Right rear thigh of a walking replica beetle that weighs about 10 g; 50 are needed a year.

Datum: hip axis = z, length = x, underside = +z.

- Hip: the fork has a 1.4 mm slot, a round nose of 1.6 mm radius and a 0.67 mm pin. A 0.1 mm cord lifts the thigh at 1.45 mm radius with 1.3 mN m, through 65°.
- Knee axis through (13.8, -1.1, 0), turned -10° about x. The shin's tongue is 0.9 mm thick and swings 105°. Its pin is 0.47 mm with a 0.35 mm tip, and goes in from the underside.
- The knee's actuator lies in the thigh: a block 7.3 mm behind the knee, 2.24 mm wide and 1 mm deep, and two bundles that slide ahead of it and pull up to 1.5 N. They reach 90 °C and cool in air from below.
- Three 0.1 mm wires leave the block for the hip on the underside.
- The leg may land with 0.21 N at the ankle, 15 mm beyond the knee.

The thigh has to be a hinge at both ends and a housing between them. It is printed flat in one piece, in resin that bears 100 °C because the bundles reach 90 °C, and its pin holes are drilled.

The hip end is a 1.2 mm tongue with the cord's groove and glue eye. The limb is cut back to 2.1 mm radius round the hip, 0.5 mm clear of the fork's nose, and a flat neck bridges that gap.

At the knee, a 1.1 mm slot between two cheeks takes the shin's tongue with 0.1 mm on each side. Behind it a channel of 2.5 × 1.24 mm guides the bundles and narrows to a seat for the block, which is glued there. The underside is open from 3.5 to 7.3 mm behind the knee for cooling. That opening is 2.15 mm wide, a little less than the pair's 2.24 mm, but its edges can't be counted on to keep the bundles in: they lap each one by only 0.045 mm, and over the rear 2 mm they are under 0.05 mm thick, too thin to print soundly. The taut cords have to hold the bundles, and the opening must be widened to the channel's 2.5 mm, which does away with these edges and leaves the side walls to guide the bundles.

A 0.7 mm duct slants from the block out through the underside for the wires. The limb swells to 3.6 mm across round the channel and tapers toward the knee.

The part in CadQuery (millimetres):

```python
"""Right hind femur."""

import math
import cadquery as cq

GLUE = 0.03
TONGUE = 1.2
PIN_HOLE = 0.7
FINE = dict(slot=1.1, wide=2.3, hole=0.5, seat=0.4, beyond=0.3)  # the forks of knees; the seat is drilled so far beyond the tip
FLANGE, GROOVE, TENDON_EYE = 0.15, 0.35, 0.4  # a drum's groove passes under its neck or lug, through an eye
HIP_DRUM = dict(r=1.45, neck=1.6, eye=1.4)
TERMINAL = 0.5
LONG_MUSCLE = dict(anchor=7.3, room=(2.5, 1.24, 0.35))  # its bundles lie open to the air under the femur
SEAT_TAPER = 12
COXA_NOSE = 1.6
HIP_CRANK = -45
HIP_DROP = 1.1
TROCHANTER = [(0.9, -2.0), (1.6, -0.4), (3.2, -0.2), (3.2, -1.2), (1.9, -2.0)]
CHEEK_R, CONDYLE_D, KNEE_SLOT, KNEE_VENT = 1.05, 1.4, 2.2, 3.5  # from the knee to the fork's end, and to where the femur's underside is open
FEMUR_WIRE_EXIT = (1.6, -1.5)
FEMUR_FULLNESS = 2.9
FEMUR, TWIST = 13.8, 10
FEMUR_ROWS = [
    (1.0, -0.75, 0.75, -0.6, 0.65), (3, -1.4, 1.2, -0.65, 0.85), (6, -1.8, 1.7, -0.65, 1.15), (8.6, -1.8, 1.8, -0.7, 1.2), (11, -1.68, 1.68, -1.15, 1.18),
    (12.6, -1.3, 1.3, -1.12, 1.12), (13.8, -1.05, 1.05, -1.1, 1.1), (14.9, -1, 1, -1.05, 1.05)]


def section(x, y0, y1, z0, z1, n, mid):
    """The outline across X at x: y0 to y1 wide at height mid, z0 to z1 high, of fullness n."""
    y, half, edges = (y0 + y1) / 2, (y1 - y0) / 2, []
    for high in (z1 - mid, z0 - mid):
        turns = [k * math.pi / 200 for k in range(201)]
        rise = [abs(math.sin(t)) ** (2 / n) if 0 < k < 200 else 0 for k, t in enumerate(turns)]
        fine = [cq.Vector(x, y + half * math.copysign(abs(math.cos(t)) ** (2 / n), math.cos(t)), mid + high * r) for t, r in zip(turns, rise)]
        run = [0.0]
        for a, b in zip(fine, fine[1:]):
            run.append(run[-1] + (b - a).Length)
        points = [fine[0]]
        for k in range(1, 8):
            s = run[-1] * k / 8
            i = sum(r <= s for r in run) - 1
            points.append(fine[i] + (fine[i + 1] - fine[i]) * ((s - run[i]) / (run[i + 1] - run[i])))
        points.append(fine[-1])
        ways = [cq.Vector(0, 0, way * high).normalized() * (run[-1] / 8) for way in (1, -1)]
        edges.append(cq.Edge.makeSpline(points, tangents=ways, parameters=list(range(9)), scale=False))
    return cq.Wire.assembleEdges(edges)


def dome(row, depth):
    """Rows that close the last row over that depth."""
    x, y0, y1, z0, z1, n, mid = row
    y = (y0 + y1) / 2
    return [(x - depth * (1 - math.sqrt(1 - f * f)), y + (y0 - y) * f, y + (y1 - y) * f, mid + (z0 - mid) * f, mid + (z1 - mid) * f, n, mid)
            for f in (1, 0.97, 0.9, 0.8, 0.65, 0.5, 0.35, 0.2)]


def even(rows, count):
    """Rows at even steps, on curves that pass through the given ones and never overshoot them."""
    steps = [math.hypot(b[0] - a[0], max(abs(v - u) for u, v in zip(a[1:5], b[1:5]))) for a, b in zip(rows, rows[1:])]
    rates = [[(v - u) / h for u, v in zip(a, b)] for a, b, h in zip(rows, rows[1:], steps)]
    slopes = [rates[0], *([2 * p * q / (p + q) if p * q > 0 else 0 for p, q in zip(a, b)] for a, b in zip(rates, rates[1:])), rates[-1]]
    out = []
    for i in range(count):
        s, k = i * sum(steps) / (count - 1), 0
        while k < len(steps) - 1 and s > steps[k]:
            s, k = s - steps[k], k + 1
        t, h = s / steps[k], steps[k]
        out.append([(1 + 2 * t) * (1 - t) ** 2 * a + t * (1 - t) ** 2 * h * p + t * t * (3 - 2 * t) * b + t * t * (t - 1) * h * q
                    for a, b, p, q in zip(rows[k], rows[k + 1], slopes[k], slopes[k + 1])])
    return out


def limb_body(rows, n, tail, count=26):
    """A smooth solid along X through rows (x, y0, y1, z0, z1), domed over its last tail mm."""
    rows = [(x, y0, y1, z0, z1, n, (z0 + z1) / 2) for x, y0, y1, z0, z1 in rows]
    rows = rows[:-1] + dome(rows[-1], tail)
    return cq.Workplane(obj=cq.Solid.makeLoft([section(*r) for r in even(rows, count)]))


def block(x0, x1, y0, y1, z0, z1):
    return cq.Workplane("XY", origin=(x0, y0, z0)).box(x1 - x0, y1 - y0, z1 - z0, centered=False)


def pin_hole(length=3.0, d=PIN_HOLE):
    return cq.Workplane("XY").circle(d / 2).extrude(length / 2, both=True)


def at_knee(part):
    """The knee, seen from the hip."""
    return part.rotate((0, 0, 0), (1, 0, 0), TWIST).translate((FEMUR, -HIP_DROP, 0))


def at_crank(part):
    return part.rotate((0, 0, 0), (0, 0, 1), HIP_CRANK)


def groove(drum):
    """The tendon's way round a drum, and its eye toward +X."""
    way_round = cq.Workplane("XY").circle(drum["r"] + FLANGE + GLUE).circle(drum["r"]).extrude(GROOVE / 2, both=True)
    eye = cq.Workplane("XZ", origin=(drum["eye"], 0, 0)).circle(TENDON_EYE / 2).extrude((drum["neck"] + 1) / 2, both=True)
    return way_round.union(eye)


def tongue(drum, length, thick=TONGUE):
    """A drum's blank, with the neck that carries it toward +X."""
    neck = cq.Workplane("XY").rect(length, drum["neck"], centered=(False, True)).extrude(thick / 2, both=True)
    return neck.union(cq.Workplane("XY").circle(drum["r"] + FLANGE).extrude(thick / 2, both=True))


def fork_holes(fork):
    """The pin enters from below, and its tip is glued in the other cheek."""
    hole = cq.Workplane("XY").circle(fork["hole"] / 2).extrude(-2.5)
    seat = cq.Workplane("XY").circle(fork["seat"] / 2).extrude(fork["wide"] / 2 + fork["beyond"])
    return hole.union(seat)


def fork_room(muscle, slot, fork, half=3.0, ahead=2.5):
    """The fork's slot, and the room behind it. The muscle's block is glued at its end, through the bore for the wires."""
    width, height, corner = muscle["room"]
    outline = cq.Sketch().rect(width, height).vertices().fillet(corner)
    start = GLUE - slot
    return (
        cq.Workplane("YZ", origin=(start, 0, 0))
        .placeSketch(outline)
        .extrude(-muscle["anchor"] - start)
        .faces("<X")
        .workplane(origin=(0, 0, 0))
        .placeSketch(outline)
        .extrude(TERMINAL + GLUE, taper=SEAT_TAPER)
        .union(block(-slot, ahead, -half, half, -fork["slot"] / 2, fork["slot"] / 2))
    )


def femur_wire_way():
    """From the knee muscle's block out through the femur's underside."""
    end = -LONG_MUSCLE["anchor"] - TERMINAL
    a = cq.Vector(end + TERMINAL / 2, 0, 0)
    b = cq.Vector(end - FEMUR_WIRE_EXIT[0], 0, FEMUR_WIRE_EXIT[1])
    return cq.Workplane(cq.Plane(a, (0, 1, 0), b - a)).circle(PIN_HOLE / 2).extrude((b - a).Length)


vent = LONG_MUSCLE["room"][0] / 2 - LONG_MUSCLE["room"][2] / 2

left = (
    at_knee(limb_body(FEMUR_ROWS, FEMUR_FULLNESS, CHEEK_R).translate((-FEMUR, 0, 0)))
    .union(at_knee(pin_hole(FINE["wide"], CONDYLE_D)))
    .cut(pin_hole(6, 2 * COXA_NOSE + 1))
    .union(at_crank(tongue(HIP_DRUM, 2.2)))
    .union(cq.Workplane("XY").polyline(TROCHANTER).close().extrude(TONGUE / 2, both=True))
    .cut(pin_hole())
    .cut(at_crank(groove(HIP_DRUM)))
    .cut(at_knee(fork_room(LONG_MUSCLE, KNEE_SLOT, FINE)))
    .cut(at_knee(block(-LONG_MUSCLE["anchor"], -KNEE_VENT, -vent, vent, -2, 0)))
    .cut(at_knee(fork_holes(FINE)))
    .cut(at_knee(femur_wire_way()))
)

result = left.mirror("XY")
```
